A worm gearbox drives a climbing vehicle. Its output shaft carries a wheel for level track at one end and a pinion for a rack at the other.

Positions along the axis, from the middle of the worm wheel:

- Worm wheel: bore 17 mm, from −8.5 to 8.5; a loose support ring of 15 mm bore fills 8.5 to 10.
- Ball bearings: bore 15 mm, from 10 to 21 on both sides.
- Seal sleeves: bore 15 mm, from 21 to 33 on both sides.
- Pinion: bore 14 mm, from −33 to −53. Drive wheel: bore 15 mm, from 33 to 53.
- Each of the three wheels has a 5 × 5 × 16 key. A 2.5 mm washer and a thin M12 nut close each end.

Torque is 29 N m while climbing and 56 N m in a brake stop, as 1,400 N at the pinion's 40 mm radius, 20° pressure angle. The shaft turns under load. 500 a year.

The overhung pinion decides the material. In a brake stop its tooth force is 1,400 / cos 20° = 1,490 N, acting 27.5 mm outside the bearing's middle. That makes 41 N m, or 124 MPa of bending in 15 mm. With 85 MPa of torsion the combined stress is about 190 MPa. The pinion's keyway leaves an 11 mm core, which sees 214 MPa of torsion at worst. Hence heat-treated 42CrMo4.

The diameters step so that every part passes the seats outside its own: 17.03 mm for the worm wheel, 15.01 for the bearings, 14.97 under sleeves and drive wheel, 14.03 for the pinion. Worm wheel and pinion are thus pressed on as well as keyed, and do not work loose when the load reverses.

A 21 mm collar, 1.5 mm wide, locates the worm wheel on one side; the support ring does so on the other. Three closed keyways are 3 mm deep. The shaft is turned from bar to 126 mm, and its seats are then ground between centres.

CAD program (build123d, mm):

```python
"""Output shaft."""

import math
from functools import cache
from build123d import *

KEYWAY = {4: (2.5, 1.8), 5: (3, 2.3)}  # DIN 6885: depth in shaft and hub
KEY_L = 16
LEAD_IN, PLAY, GRIP, K5 = 0.5, 0.03, 0.03, 0.01  # chamfer; running clearance, press fit and bearing seat, all on the shaft
RACK_X = -35
RACK_W = 20
CASE_X = 8
SHAFT_D = 15
SHAFT_BEARING = (15, 35, 11)
SHAFT_SHOULDER = 10
WORM_WHEEL_W = 17
HUB_W = RACK_W
HUB_X = CASE_X - RACK_X - HUB_W / 2  # inner faces of pinion and drive wheel
WHEEL_SEAT, PINION_SEAT = 17, 14  # press fits, which carry 150 and 140 N m without their keys; a brake stop asks 56
SHAFT_END = HUB_X + HUB_W + 10
SHAFT_KEYS = ((-HUB_X - HUB_W / 2, PINION_SEAT), (-0.2, WHEEL_SEAT), (HUB_X + HUB_W / 2, SHAFT_D))


def outline(corners):
    """A face through corners (x, y) or (x, y, radius)."""
    if sum(a[0] * b[1] - a[1] * b[0] for a, b in zip(corners, [*corners[1:], corners[0]])) < 0:
        corners = corners[::-1]
    with BuildSketch() as face:
        Polygon(*[c[:2] for c in corners], align=None)
        for x, y, radius in (c for c in corners if len(c) > 2):
            fillet(face.vertices().sort_by_distance((x, y, 0))[0], radius)
    return face.sketch


def stepped(start, *steps, bore=False, lead=LEAD_IN):
    """A turned contour as (radius, z) from steps (diameter, end), its standing corners chamfered. A third size in a step is its own chamfer."""
    out, points, z = -1 if bore else 1, [], start
    for k, (d, end, *own) in enumerate(steps):
        drops = [out * (d - steps[n][0]) / 2 if 0 <= n < len(steps) else math.inf for n in (k - 1, k + 1)]
        first, last = [min(own[0] if own else lead, drop) if drop > 0.1 else 0 for drop in drops]
        points += [(d / 2 - out * first, z), (d / 2, z + first), (d / 2, end - last), (d / 2 - out * last, end)]
        z = end
    return [p for k, p in enumerate(points) if k == 0 or math.dist(p, points[k - 1]) > 1e-6]


def half_section(outside, inside=None):
    """What a turned piece is revolved from, between its outer and its inner contour."""
    inside = inside or [(0, outside[0][1]), (0, outside[-1][1])]
    return Plane.XZ * outline(outside + inside[::-1])


BEARING_END = SHAFT_SHOULDER + SHAFT_BEARING[2]


def shaft_keyway(z, diameter, key):
    """Cutter for a closed keyway on a shaft's +y side."""
    with BuildPart() as keyway:
        with BuildSketch(Plane.XZ.offset(KEYWAY[key][0] - diameter / 2)):
            with Locations((0, z)):
                SlotOverall(KEY_L, key, rotation=90)
        extrude(amount=-key)
    return keyway.part


SEAT_END = HUB_X + HUB_W - 0.5
OUTPUT_SHAFT = stepped(-SHAFT_END, (12, -SEAT_END - 3, 1), (9.3, -SEAT_END), (PINION_SEAT + GRIP, 0.5 - HUB_X), (SHAFT_D - PLAY, -BEARING_END), (SHAFT_D + K5, -SHAFT_SHOULDER), (21, -WORM_WHEEL_W / 2, 0.3),
                       (WHEEL_SEAT + GRIP, WORM_WHEEL_W / 2, 0.3), (SHAFT_D + K5, BEARING_END), (SHAFT_D - PLAY, SEAT_END), (9.3, SEAT_END + 3), (12, SHAFT_END, 1)), None


@cache
def make_output_shaft():
    with BuildPart() as shaft:
        revolve(half_section(*OUTPUT_SHAFT), Axis.Z)
        add([shaft_keyway(z, d, 5) for z, d in SHAFT_KEYS], mode=Mode.SUBTRACT)
    return shaft.part


result = make_output_shaft()
```
